The valve chamber of an oil-filled vacuum pump needs a removable cover. It keeps the oil in, comes off for cleaning, and carries the sight glass.

The casting's joint face is 446 × 182 and leans back 14°. Its opening is 410 × 146. From the centre of the face, M6 threads lie in two rows at ±82, five to a row at a pitch of 107.5, and one more at each end at (±215, 0). A rubber gasket 2 mm thick goes between and should be squeezed to 1.5. The sight glass screws in at the centre with an M48 × 1 thread and seals on the cover's outer face.

The chamber is at about atmospheric pressure, with oil at up to 80 °C. People handle the cover at each cleaning. We build 500 pumps a year.

With hardly any pressure behind it, the cover only has to press a gasket evenly and hold a thread. A flat plate does both, and a laser cuts it without tooling.

I use S235, 6 mm thick, to the full 446 × 182 of the joint face. The thickness gives the M48 × 1 thread in the centre up to six turns, so the sight glass needs no welded boss. Twelve holes of 6.6 mm match the casting's threads.

Both faces stay flat: the inner one for the gasket, the outer one for the sight glass's own seal. Since hands meet the edges at each cleaning, they get a 0.3 mm chamfer all round on both sides. The plate is too long to tumble, so this is done on the mill. The corners have a 5 mm radius. The plate weighs about 3.7 kg, which one person can lift off.

The model, in build123d:

```python
"""Valve cover."""

from build123d import *

EDGE_BREAK = 0.3  # on the cut edges of pieces that are too large to tumble
COVER_L = 446
COVER_W = 182
COVER_T = 6
COVER_PITCH, COVER_ROWS = 107.5, 82
GLASS_THREAD = 48
CLEARANCE = {5: 5.5, 6: 6.6, 8: 9, 10: 11}
CUT = Mode.SUBTRACT
COVER_SCREWS = [(i * COVER_PITCH, j * COVER_ROWS) for i in range(-2, 3) for j in (-1, 0, 1) if j or abs(i) == 2]


def prism(shape, z0, z1, on=Plane.XY, mode=Mode.ADD, taper=0):
    extrude(on.offset(z0) * shape, abs(z1 - z0), dir=on.z_dir * (1 if z1 > z0 else -1), taper=taper, mode=mode)


def faces_in(part, *planes):
    return ShapeList(face for plane in planes for face in part.faces().filter_by(plane) if abs(plane.to_local_coords(face.center()).Z) < 0.01)


def break_edges(faces, size=EDGE_BREAK):
    """Chamfers the outlines of cut faces that a hand meets."""
    chamfer([edge for face in faces for edge in face.outer_wire().edges()], size)


def rod(d, z0, z1, at=((0, 0),), on=Plane.XY, mode=Mode.ADD):
    with BuildSketch() as sketch:
        with Locations(*at):
            Circle(d / 2)
    prism(sketch.sketch, z0, z1, on, mode)


def drill(d, z0, z1, at=((0, 0),), on=Plane.XY):
    rod(d, z0, z1, at, on, CUT)


def cover_plate(length, width, thickness, corner, hole_d, holes, rim=0):
    with BuildPart() as plate:
        with BuildSketch():
            RectangleRounded(length, width, corner)
            if rim:
                RectangleRounded(length - 2 * rim, width - 2 * rim, 10, mode=CUT)
            with Locations(*holes):
                Circle(hole_d / 2, mode=CUT)
        extrude(amount=thickness)
    return plate.part


def valve_cover_blank(window_d):
    with BuildPart() as blank:
        add(cover_plate(COVER_L, COVER_W, COVER_T, 5, CLEARANCE[6], COVER_SCREWS))
        drill(window_d, 0, COVER_T)
    return blank.part


with BuildPart() as cover:
    add(valve_cover_blank(GLASS_THREAD))
    break_edges(faces_in(cover.part, Plane.XY, Plane.XY.offset(COVER_T)))

result = cover.part
```
